A vacuum pump is filled with oil through one port and drained through another. Both need the same closure.

Each port is an M16 × 1.5 thread, 18 deep, in a flat machined face on an iron casting. A copper washer, 16 × 24 × 1, seals on that face. The filler port slopes upward; the drain faces sideways below the oil level, so it must stay tight for months under mineral oil at up to 80 °C. There is no pressure beyond the oil's depth. The closures come out at every oil change, with an ordinary spanner. Make it cheap: we use 1,000 a year.

This is a plain screw plug with a collar, turned from free-cutting steel because cost counts and the duty is light. The thread and the collar's sealing face are cut in one chucking, so the face is square to the thread and presses the washer evenly. The blank is then turned round in soft jaws for the head.

The collar is 26 mm across and covers the whole 24 mm washer. The shank is 12 mm long, so it can't touch bottom in the 18 mm port before the washer is tight. A relief of 3 mm under the collar lets the thread run out, which leaves 9 mm of thread.

A hexagon of 17 mm across flats stands 6.5 mm above the collar for the spanner. The whole head is 9 mm high.

The part in CadQuery (millimetres):

```python
"""Oil plug."""

from math import cos, radians
import cadquery as cq

PLUG_D = 16
FINE = 1.5
PLUG_L = 12
PLUG_COLLAR_D, PLUG_COLLAR, PLUG_FLATS, PLUG_HEAD = 26, 2.5, 17, 9


def turned(profile):
    """A profile of (radius, height) revolved about the Z axis."""
    return cq.Workplane("XZ").polyline(profile).close().revolve(360, (0, 0, 0), (0, 1, 0))


def hexagon(flats, z0, z1, sides=6):
    """Spanner flats with chamfered corners."""
    corner = flats / 2 / cos(radians(180 / sides)) + 0.01
    edge = (corner - flats / 2) * 0.7
    return (
        cq.Workplane("XY", origin=(0, 0, z0))
        .polygon(sides, flats / cos(radians(180 / sides)))
        .extrude(z1 - z0)
        .intersect(turned([(0, z0), (corner, z0), (corner, z1 - edge), (flats / 2 - 0.1, z1), (0, z1)]))
    )


def male_thread(d, pitch, tip, shoulder):
    """The profile from a thread's chamfered tip to its relief."""
    depth, end = 0.7 * pitch, shoulder - 2 * pitch
    return [(d / 2 - depth, tip), (d / 2, tip + depth), (d / 2, end), (d / 2 - depth, end), (d / 2 - depth, shoulder)]


plug = (
    turned([
        (0, -PLUG_L),
        *male_thread(PLUG_D, FINE, -PLUG_L, 0),
        (PLUG_COLLAR_D / 2, 0),
        (PLUG_COLLAR_D / 2, PLUG_COLLAR),
        (0, PLUG_COLLAR),
    ])
    .faces(">Z").edges().fillet(0.8)
    .union(hexagon(PLUG_FLATS, PLUG_COLLAR - 1, PLUG_HEAD))
)

result = plug
```
